- Lifts a rocker that catches carriers, and gives way to one finger.
- Datum: the pivot axis; x toward the rocker's nose, z up.
- It sits on an 8 mm pin, between cheeks whose inner faces are 55 mm apart.
- It pushes up on the rocker's flat underside, which lies 10 mm above the axis, tilted nose-up by 9° at rest and by 2° when pressed.
- It reacts on the edge of a fixed bar at x 37, z −0.7 mm.
- The finger presses 92 mm from the axis and should feel 2 to 10 N. The rocker's own weight takes off 60 N mm.
- At assembly it goes in slack, and the bar is slid under it last.
- 1,000 a year, in a dry room.

A torsion spring round the pin needs no room of its own. It is formed from 1.8 mm stainless spring wire, then stress relieved.

About 8.5 turns at 11 mm mean diameter give roughly 5.1 N mm per degree, legs included. Wound 80° when fitted, it gives 410 N mm at rest and 440 when pressed. Less the rocker's 60, over 92 mm, the finger feels about 4 N. The wire sees 440 / 0.57 mm³ = 770 MPa, moderate for hard-drawn spring wire.

The bore is 9.2 mm, 1.2 over the pin, and pressing winds the coil tighter by only a few hundredths. At 4.5 mm pitch the coil is 40 mm long over the wire and fits between the cheeks. Both legs are 45 mm, so the lower one reaches past the bar's edge at 37 mm and can be lifted while the bar slides in.

CAD program (CadQuery, mm):

```python
"""Spring, drawn as fitted, already wound 80°, with the rocker at rest.

Free, it has 8.26 turns at 11.3 mm mean diameter, and its legs stand 85° apart: form it so.
Z runs along the pin, from the leg under the rocker (lower_leg) to the leg on the bar (upper_leg).
Left-handed about the Z axis, so that pressing the rocker winds it tighter.
"""

from math import asin, degrees
import cadquery as cq

SHEET = 2
TILT, SWING = 9, 7  # degrees: the rocker's nose-up tilt at rest, and its travel when pressed
ROCKER_TOP = 12
CHEEK = 14
BAR_ARM = 37
BAR_EDGE = cq.Vector(
    (
        cq.Location((0, 0, 0), (0, 1, 0), SWING - TILT)
        * cq.Location((BAR_ARM, 0, ROCKER_TOP - CHEEK))
    ).toTuple()[0]
)  # its upper rear edge, from the pivot
WIRE = 1.8
COIL_R = 5.5
COIL_PITCH = 4.5
COILS = 8
LEG = 45
UPPER_LEG = TILT + round(degrees((ROCKER_TOP - SHEET - COIL_R - WIRE / 2) / LEG), 1)
LOWER_LEG = round(degrees(asin((BAR_EDGE.z + COIL_R + WIRE / 2) / BAR_EDGE.x)), 1)
WRAP = 360 * COILS + 180 - UPPER_LEG + LOWER_LEG
COIL_L = COIL_PITCH * WRAP / 360

wire = cq.Workplane("XZ").moveTo(COIL_R, 0).circle(WIRE / 2)
lower_leg = wire.extrude(-LEG)

helix = cq.Wire.makeHelix(COIL_PITCH, COIL_L, COIL_R, lefthand=True)
coil = (
    cq.Workplane("XZ")
    .moveTo(COIL_R, 0)
    .circle(WIRE / 2)
    .sweep(cq.Workplane(obj=helix), isFrenet=True)
)

upper_leg = (
    cq.Workplane("XZ")
    .moveTo(COIL_R, 0)
    .circle(WIRE / 2)
    .extrude(LEG)
    .rotate((0, 0, 0), (0, 0, 1), -WRAP)
    .translate((0, 0, COIL_L))
)

result = lower_leg.union(coil).union(upper_leg)
```
